A drill chuck's three jaws are moved by a threaded ring that must enter a closed groove from the side, so the ring comes in two halves. This is the half centred on jaw 1. We need 5,000 a year, each with its matching half.

Positions are behind the chuck's nose face:
- Groove in the body: 35 to 45 mm, core 29 mm diameter. The ring turns in it with about 0.1 mm end play.
- Jaws: rods leaning 15° outward to the rear, axes 4.2 mm from the centre at the nose face. Tooth crests lie 3.1 mm outward of those axes, pitch 2.5 mm along the chuck's axis, 60° gaps 1.8 mm deep. On jaw 1 a tooth stands at 36.0 mm.
- Sleeve around the ring: steel, 57 mm outside, 50.00 mm bore, narrowing at 30° to 40.5 mm at the front. It turns the ring with 33 N·m and has no other hold on it.
- Thrust: 5.6 kN rearward from tightening, 2.5 kN more from drilling.

The thread must run on unbroken from one half to the other, so the halves are made as a ring. Two blanks of 42CrMo4 are faced at the joint, closed, then turned, threaded, hardened and ground together. They stay a pair.

- Width is 9.9 mm, for 0.1 mm end play in the groove.
- The outside is 50.09 mm, 0.09 mm tight in the sleeve. This clamps the halves and carries about 119 N·m at friction 0.12, against the 33 asked.
- The front is chamfered at 30° to meet the sleeve's shoulder, which sets how far the sleeve is pressed on.
- The bore is a 15° cone, 31 mm at the front and 36.3 mm at the rear. It clears the core by 1 mm a side and engages the teeth by 1.2 mm.
- The right-hand thread has 30° flanks and a flat root of 0.3 mm. It runs out at both faces, so the tool needs no relief.

CAD program (CadQuery, mm):

```python
"""Nut half A."""

from math import cos, radians, tan
import cadquery as cq


def slope(angle):
    return tan(radians(angle))


END_PLAY = 0.1  # nut in its groove
NUT_TIGHT = 0.09  # sleeve on the nut
SLEEVE_BORE = 40.5
SEAT_D = 50
JAW_OFFSET = 4.2
LEAN = 15
GROOVE_FRONT = 35
GROOVE_REAR = 45
CREST = 3  # crests of the teeth, outward from the rod's axis
PITCH, FLANK = 2.5, 30
JAW_GAP_DEPTH = 1.8
THREAD_ENGAGED, THREAD_PLAY, THREAD_ROOT, THREAD_CUT = 1.2, 0.3, 0.3, 2.1
THREAD_Z = 33.5  # where the nut's groove crosses +x, in step with the teeth of jaw 1 as set
NUT_D = SEAT_D + NUT_TIGHT
NUT_FRONT, NUT_REAR = GROOVE_FRONT + END_PLAY / 2, GROOVE_REAR - END_PLAY / 2
NUT_CHAMFER = 30  # meets the sleeve's shoulder
NUT_CHAMFER_END = NUT_FRONT + (SEAT_D - SLEEVE_BORE) / 2 * slope(NUT_CHAMFER)
CREST_OFFSET = CREST / cos(radians(LEAN))
THREAD_HEIGHT = PITCH * (1 - (slope(LEAN) * slope(FLANK)) ** 2) / 2 / slope(FLANK)  # of the sharp vee


def jaw_axis_r(z):
    return JAW_OFFSET + z * slope(LEAN)


def nut_bore_r(z):
    return jaw_axis_r(z) + CREST_OFFSET - THREAD_ENGAGED


def nut_root_r(z):
    return jaw_axis_r(z) + CREST_OFFSET - JAW_GAP_DEPTH + THREAD_HEIGHT + THREAD_PLAY - THREAD_ROOT / 2 / slope(FLANK)


NUT_OUTLINE = [(nut_bore_r(NUT_FRONT), NUT_FRONT), (SLEEVE_BORE / 2, NUT_FRONT), (NUT_D / 2, NUT_CHAMFER_END),
               (NUT_D / 2, NUT_REAR), (nut_bore_r(NUT_REAR), NUT_REAR)]

flare = THREAD_ROOT / 2 + THREAD_CUT * slope(FLANK)
start = -120
lead = PITCH / cos(radians(LEAN))  # along the cone's side

nut = (
    cq.Workplane("XZ")
    .polyline(NUT_OUTLINE)
    .close()
    .revolve(180, (0, 0, 0), (0, 1, 0))
    .rotate((0, 0, 0), (0, 0, 1), -90)
)
for turn in range(int((NUT_REAR - THREAD_Z) / PITCH) + 2):
    z = THREAD_Z + (turn + start / 360) * PITCH
    r = nut_root_r(z)
    path = cq.Wire.makeHelix(lead, lead * 2 / 3, r, center=cq.Vector(0, 0, z), angle=LEAN)
    groove = (
        cq.Workplane("XZ")
        .polyline([(r, z - THREAD_ROOT / 2), (r, z + THREAD_ROOT / 2),
                   (r - THREAD_CUT, z + flare), (r - THREAD_CUT, z - flare)])
        .close()
        .sweep(path, isFrenet=True)
        .rotate((0, 0, 0), (0, 0, 1), start)
    )
    nut = nut.cut(groove)

result = nut
```
